I need the inboard half-shell of a robot's left forearm, which carries the works; a cover closes it at x 0. The origin lies on the forearm's roll axis, level with the elbow's axis: x toward the robot's middle, y forward, z up.

- Top: a 48 mm square carrier, z -77 to -51, with screw holes at y ±15, z -66. Under it, in this half, hangs the roll servo in its cradle. The cradle fills x 8 to 27, y ±25, z -107 to -72, with 6 mm chamfers on its two corners at x 27; the servo, y ±18, reaches down to z -130.
- Wrist: it tilts ±30° about x at z -230, on a 4 mm pin that reaches from x 13 to 19. The cover holds the opposite pin.
- Servo for the wrist, 35.5 x 15 x 29 mm: shaft at z -198 pointing outboard, top of case at x -9.5, undersides of its lugs at x -1.5; 1.3 N m at stall.
- Circuit board, 40 x 32 mm: back face at x 12, screws at y ±17, z -146.5.
- The cover's two screws arrive at y ±21, z -176.

Forearm, hand and load put 2.3 N m on the carrier. 20 a year.

Since this half holds servo and board, the forearm can be wired while it lies open, and the cover goes on last. It is a PETG shell with 2.2 mm walls, printed standing on its elbow end. That puts the layers across the load, but 2.3 N m on the closed tube, some 64 mm across, is well under 1 MPa.

The top has a square pocket, 0.1 mm clear on each side, that fits round the carrier, so the screws don't carry the bending alone. From there the shell tapers to the wrist. With an even wall it would pass the roll servo's cradle too closely: at x 27, y ±19, z -107 less than 0.1 mm would be left, which a print can't be trusted to hold. So the inside of the wall is cut back 0.3 mm at those two corners, from z -95 to -108, which leaves 1.9 mm of wall and gives the cradle over 0.3 mm of room.

The servo lies in a fitted pocket in a solid block. Its lugs sit 1.5 mm beyond the parting face, so I raise a pad to meet them. Two 6 mm posts hold the board, and two thicker ones take the cover's screws.

At the wrist a tongue, 18 mm wide, reaches down past the end of the shell. Its 4.2 mm hole stops just beyond the pin, with only a 2.5 mm hole going on outward. The pin can't work its way out.

The part in CadQuery (millimetres):

```python
"""Left forearm body."""

import math
import cadquery as cq

BOTH = (-1, 1)
FAR = 400
SMALL, USUAL = (2.5, 4.8, 1.7), (3.3, 6.2, 2.3)  # for thread-forming screws 2.2 and 2.9
GAP = 0.25
RUNNING = 0.2
MINI_LENGTH, MINI_WIDTH, MINI_HEIGHT, MINI_OFFSET = 35.5, 15, 29, 10
MINI_LUG_TOP, MINI_LUG_UNDER, MINI_PITCH = -6, -8, 43
SERVO_BOSS = 2
HORN_FACE = 6.5
BOARD_T = 1.6
BOARD_HOLES = 17
HUB_BEARINGS = (-6, -32)
CARRIER = 24
CARRIER_BAND = (-26, -8)
CARRIER_SCREW_Z = -21
CARRIER_SCREW_SPAN = 15
ROLL_Z = -45
FOREARM_WALL, FOREARM_END, FOREARM_SEAT = 2.2, -221, 27.5
CRADLE_RELIEF, CRADLE_RELIEF_Z = 0.3, (-108, -95)  # what the wall gives way to the corners of the roll servo's cradle, and where
FOREARM_SCREWS = [(y * 21, -176) for y in BOTH]
FOREARM_BOARD = (-12, 0, -146.5)
CRANK_Z = -198
CRANK_X = (16, 19)
BEND_Z = -230
LINK_X = 13
FOREARM_ROWS = ((-240, -21.5, 21.5, -25, 25, 3.6), (-220, -22.5, 22.5, -26, 26, 3.6), (-190, -23.5, 23.5, -27, 27, 3.5), (-150, -26.5, 26.5, -29, 29, 3.3),
                (-105, -31.5, 31.5, -34, 34, 3.1), (-68, -32, 32, -37, 37, 2.7), (-46, -32, 32, -37, 37, 2.6))


def about(half):
    return -half, half


def block(xs, ys, zs):
    """A box between limits."""
    return cq.Workplane("XY", origin=(xs[0], ys[0], zs[0])).box(
        xs[1] - xs[0], ys[1] - ys[0], zs[1] - zs[0], centered=False)


def rod(d, points, start, end):
    """Cylinders along X, from start to end, at points (y, z)."""
    return cq.Workplane("YZ", origin=(start, 0, 0)).pushPoints(points).circle(d / 2).extrude(end - start)


def even(rows, count, sizes=4):
    """Rows at even steps, on curves that pass through the given rows and never overshoot them."""
    steps = [math.hypot(b[0] - a[0], max(abs(v - u) for u, v in zip(a[1:sizes + 1], b[1:sizes + 1]))) for a, b in zip(rows, rows[1:])]
    rates = [[(v - u) / h for u, v in zip(a, b)] for a, b, h in zip(rows, rows[1:], steps)]
    slopes = [rates[0], *([2 * p * q / (p + q) if p * q > 0 else 0 for p, q in zip(a, b)] for a, b in zip(rates, rates[1:])), rates[-1]]
    for i in range(count):
        s, k = i * sum(steps) / (count - 1), 0
        while k < len(steps) - 1 and s > steps[k]:
            s, k = s - steps[k], k + 1
        t, h = s / steps[k], steps[k]
        yield [(1 + 2 * t) * (1 - t) ** 2 * a + t * (1 - t) ** 2 * h * p + t * t * (3 - 2 * t) * b + t * t * (t - 1) * h * q
               for a, b, p, q in zip(rows[k], rows[k + 1], slopes[k], slopes[k + 1])]


def section(at, u0, u1, v0, v1, n):
    """A closed section u0 to u1 by v0 to v1; n is its fullness: 2 an ellipse, 6 nearly square."""
    points = []
    for k in range(24):
        angle = math.radians(135 + 15 * k)
        u, v = math.cos(angle), math.sin(angle)
        size = (abs(u) ** n + abs(v) ** n) ** (-1 / n)
        points.append(cq.Vector((u0 + u1 + (u1 - u0) * u * size) / 2, (v0 + v1 + (v1 - v0) * v * size) / 2, at))
    return cq.Wire.assembleEdges([cq.Edge.makeSpline(points, periodic=True, parameters=list(range(25)))])


def skin(rows, wall=0, count=12):
    """A smooth solid through rows (at, u0, u1, v0, v1, n). With a wall: the room inside it."""
    return cq.Workplane(obj=cq.Solid.makeLoft(
        [section(at, u0 + wall, u1 - wall, v0 + wall, v1 - wall, n) for at, u0, u1, v0, v1, n in even(rows, count)]))


tongue = LINK_X + 0.5
servo_x = CRANK_X[0] - HORN_FACE
servo_z = CRANK_Z + MINI_OFFSET
board_x, _, board_z = FOREARM_BOARD
board_screws = [(y * BOARD_HOLES, board_z) for y in BOTH]
carrier_screws = [(y * CARRIER_SCREW_SPAN, ROLL_Z + CARRIER_SCREW_Z) for y in BOTH]

# the room inside, less what stands in it
screw_bosses = (
    cq.Workplane("YZ", origin=(-10, 0, 0))
    .pushPoints([(y * 1.3, z) for y, z in FOREARM_SCREWS])
    .slot2D(21 * 0.6 + 8.4, 8.4)
    .extrude(20)
)
room = (
    skin(FOREARM_ROWS, FOREARM_WALL)
    .cut(block(about(60), about(60), (ROLL_Z + CARRIER_BAND[0], ROLL_Z + CARRIER_BAND[1])))
    .cut(block((-60, -tongue), about(9), (-FAR, -211)))
    .cut(screw_bosses)
    .cut(rod(6, board_screws, board_x - 30 + BOARD_T, board_x))
    .cut(block((-60, 10), about(10), (CRANK_Z - 15.5, CRANK_Z + 35)))
)

# the body's half of the forearm, with the tongue that holds the wrist's pin
ends = block((-60, 0), about(60), (FOREARM_END, ROLL_Z - 1.5)).union(
    cq.Workplane("YZ", origin=(-60, 0, 0))
    .center(0, (BEND_Z + FOREARM_END + 5) / 2)
    .slot2D(FOREARM_END + 5 - BEND_Z + 18, 18, 90)
    .extrude(60 - tongue)
)
body = skin(FOREARM_ROWS).intersect(ends).cut(room)

# seat of the roll bearings' carrier, and its screws
body = (
    body
    .cut(block(about(CARRIER + 0.1), about(CARRIER + 0.1), (ROLL_Z + HUB_BEARINGS[1], ROLL_Z)).edges("|Z").fillet(6))
    .cut(rod(USUAL[1], carrier_screws, -60, -FOREARM_SEAT))
    .cut(rod(USUAL[0], carrier_screws, -FOREARM_SEAT, -CARRIER))
)

# wrist pins and the screws that join body and cover
body = (
    body
    .cut(rod(4 + RUNNING, [(0, BEND_Z)], -19.5, 19.5))  # body and cover shut the wrist's pins in
    .cut(rod(2.5, [(0, BEND_Z)], -30, 30))
    .cut(rod(USUAL[2], FOREARM_SCREWS, -9, 1))
)

relief = (  # at the cradle's two corners only
    skin(FOREARM_ROWS, FOREARM_WALL - CRADLE_RELIEF)
    .intersect(block((-60, -24), about(60), CRADLE_RELIEF_Z))
    .cut(block((-60, 0), about(15), about(FAR)))
)
body = body.cut(relief)

# seat of the bend servo: its case, its screws and the way out for its lead
case_bottom = servo_x - MINI_HEIGHT - 0.5
case_half = MINI_LENGTH / 2 + GAP
body = (
    body
    .union(block((servo_x + MINI_LUG_UNDER - 2, servo_x + MINI_LUG_UNDER), about(7), (CRANK_Z - 15.5, CRANK_Z + 35)))
    .cut(block((case_bottom, servo_x + SERVO_BOSS + 0.5), about(MINI_WIDTH / 2 + GAP), (servo_z - case_half, servo_z + case_half)))
    .cut(rod(USUAL[2], [(0, servo_z + end * MINI_PITCH / 2) for end in BOTH], servo_x + MINI_LUG_TOP - 10.5, servo_x + MINI_LUG_TOP))
    .cut(block((case_bottom, servo_x + 10 - MINI_HEIGHT), (0, 11), (CRANK_Z - 4, CRANK_Z + 4)))
)

# pilot holes for the board's screws
body = body.cut(rod(SMALL[2], board_screws, board_x + BOARD_T - 8, board_x + BOARD_T))

result = body.mirror("YZ")
```
